Please design the fixed tube of a telescopic boom that carries a 500 kg panel. Distances run up the boom from its pivot.

A 100 × 160 mm inner tube slides in it and needs 10 mm all round for its bearings. An upper guide sits on a collar plate whose underside is at 704 mm; the guide's force acts at 711. Greased pads, 100 mm long and 60 mm wide, are fixed to the inner tube. The centres of the front and rear ones move from 423 mm run out to 123 mm drawn in; those at the sides sit 52 mm higher. Two foot plates hold the boom's sides up to 270 mm. A 35 mm cylinder pin crosses between them at 75 mm, through an eye of 28 mm radius.

Run out and level, the inner tube presses outward on the guide with 36 kN, through one of its 100 mm sides, and on your tube's wall with 28 kN, through the pad on the opposite side. Twenty a year, for outdoor work.

The bearings fix the bore at 120 × 180 mm; the wall is mine to choose. A 140 × 200 × 10 mm S355 tube is a plain section that only needs sawing and two tapped holes, if it is ordered with the weld bead inside removed. The pads and the guide would catch on a bead.

As a beam it has plenty in hand. At the foot plates' upper edge the moment is 36 × 0.441 - 28 × 0.153 = 11.6 kN m, about 36 MPa. The local load decides the 10 mm wall: under the 28 kN pad it bends like a plate, to an estimated 160 MPa, which a proof load must confirm.

The tube is 594 mm long, from 110 to 704 mm. Its lower end stays 7 mm above the cylinder's eye, so the pin needs no holes in it. The price is that, drawn in, only 63 mm of the front and rear pads' 100 lies inside.

Front and rear walls are tapped M6 at 423 mm for grease nipples, right over the pads when run out. The rear hole lies where the wall bends most: at its edge the 160 MPa about doubles, to 320, close to the 355 at which S355 yields. Look for cracks there after the proof load and at every service.

The model, in OpenSCAD:

```openscad
/* Outer boom. Under the rear wear pad its wall bends to an estimated 160 MPa, and to 270 with a panel twice as heavy, since the machine's own weight stays the same.

Run out, the front and rear pads lie under two grease nipples.

z = 0 is the tube's lower end, 110 mm above the boom's pivot. BOOM_BOTTOM, BOOM_TOP and PAD_Z count from the floor, 270 mm below the pivot. */

$fn = 96;
eps = 0.01;

OUTER_W = 140;
OUTER_H = 200;
OUTER_WALL = 10;
OUTER_R = 25;
BOOM_BOTTOM = 380;
BOOM_TOP = 974;
PAD_Z = 693;

module rounded_rectangle(w, h, r) {
    offset(r = r)
        square([w - 2 * r, h - 2 * r], center = true);
}

module hollow(w, h, wall, r) {
    difference() {
        rounded_rectangle(w, h, r);
        rounded_rectangle(w - 2 * wall, h - 2 * wall, r - wall);
    }
}

difference() {
    linear_extrude(BOOM_TOP - BOOM_BOTTOM)
        hollow(OUTER_W, OUTER_H, OUTER_WALL, OUTER_R);
    translate([0, 0, PAD_Z - BOOM_BOTTOM])
        rotate([90, 0, 0])
            cylinder(d = 6, h = OUTER_H + 2 * eps, center = true);
}
```
